- It helps a crosspiece hold the thumb rest of a syringe plunger, which lifts a toy arm's boom.
- The crosspiece is an upright 3 mm sheet, 46 mm wide, reaching from 9 mm below its pivot axis to 12 mm above. The plunger's line lies in the middle of its thickness. This part is glued to its front face.
- Datum: that pivot axis. The thumb rest is a disc 15.4 mm across and 2 mm thick, with its upper face 3 mm above the axis.
- Below the disc the stem is 8 mm wide, growing to 9.5 mm 10 mm further down.
- The plunger pushes up with 20 N and can pull down with up to 12 N.
- An elastic band is wound round the joint, and the plunger must come out for repair.
- 20,000 a year.

The crosspiece alone grips only the middle 3 mm of a disc 15.4 mm across. A second sheet in front doubles that depth, so the holder is a 3 mm plywood plate, routed to the crosspiece's height of 21 mm.

It has a T-slot. The bar of the T is 18 mm long and 2.3 mm high, 0.3 mm more than the thumb rest's thickness, and a 2 mm cutter can enter it. Its upper edge lies about 3 mm above the pivot and takes the push; nearly 9 mm of wood stands over it.

The stem's slot is 11.4 mm wide and open at the bottom. The stem clears it by about 1 mm a side, and a ledge remains on both sides under the disc for the pull. The plate is 26 mm wide, which leaves a leg of 7.3 mm beside the stem and an edge for the band to wrap round. Open front and rear, the slot lets the plunger slide out once the band is off.

CAD program (CadQuery, mm):

```python
"""Plunger holder, drawn lying flat: x points up from the height of the pivot axis, and z = 0 is the front face, 4.5 mm ahead of that axis."""

import cadquery as cq

PLY = 3  # routed, as the shop has no die for plywood
SIDE_PLAY = 0.3  # between cut faces
CORNER_R = 1
PLUNGER_L = 77
THUMB_T = 2
THUMB_SLOT_L, THUMB_SLOT_W, STEM_SLOT_W = 18, THUMB_T + SIDE_PLAY, 11.4
CROSSPIECE_UP, CROSSPIECE_DOWN, HOLDER_W = 12, 9, 26
THUMB_UP = 3


def thumb_slot(body, x):
    """Cuts the T-slot that takes a plunger, with its thumb rest's face at x and its stem toward -x."""
    slot = (
        cq.Workplane("XY", origin=(x - THUMB_T / 2, 0, 0))
        .slot2D(THUMB_SLOT_L, THUMB_SLOT_W, 90)
        .extrude(PLY)
        .moveTo(-PLUNGER_L / 2, 0)
        .rect(PLUNGER_L, STEM_SLOT_W)
        .extrude(PLY)
    )
    return body.cut(slot)


holder = (
    cq.Workplane("XY", origin=(-CROSSPIECE_DOWN, 0, 0))
    .box(CROSSPIECE_UP + CROSSPIECE_DOWN, HOLDER_W, PLY, centered=(False, True, False))
    .edges("|Z")
    .fillet(CORNER_R)
)

result = thumb_slot(holder, THUMB_UP)
```
